- Seals the screw cap on the filler of a drone's spray tank, so that pesticide doesn't splash out in flight.
- The filler's rim is flat, 94 mm inside and 102 mm outside.
- The cap's pocket is 102.7 mm across with a flat floor. A vent opens in the middle, within 21 mm.
- Closed by hand in wet gloves, and opened for every fill, dozens of times a day.
- It must stay in the cap when that is off and turned over.
- Sealed pressure is only that of sloshing liquid, about 0.03 bar.
- 600 a year, plus spares.

A gloved hand has to squeeze a ring about 100 mm across, against almost no pressure. Solid rubber would be too stiff, so I use closed-cell EPDM sponge. It stands the spray mix, and its skinless edges don't soak up liquid.

It is 4 mm thick and meant to be closed to about 2.8 mm. That 30 % squeeze makes up for an uneven rim and for a cap that isn't turned quite home.

The outside is 103.5 mm, 0.8 mm more than the pocket, so the ring holds itself in the cap without glue and can be changed in seconds. The inside is 88 mm, which leaves 3 mm beyond the rim's inner edge all round, so the rim always lands on sponge; the vent stays open. A plain flat ring is cut from sheet on a steel-rule die and fits either way up.

CAD program (CadQuery, mm):

```python
"""Cap gasket."""

import cadquery as cq

FILL_BORE = 94
FILL_THREAD = 106
FILL_PITCH = 3
GASKET_T = 4


def minor(thread, pitch):
    return round(thread - 1.08 * pitch, 1)


def plain_tube(d, bore, length):
    return cq.Workplane("XY").circle(d / 2).circle(bore / 2).extrude(length)


GASKET = (minor(FILL_THREAD, FILL_PITCH) + 0.7, FILL_BORE - 6, GASKET_T)  # closed-cell EPDM sponge, which a hand squeezes; oversize, so that it stays in the cap

result = plain_tube(*GASKET)
```
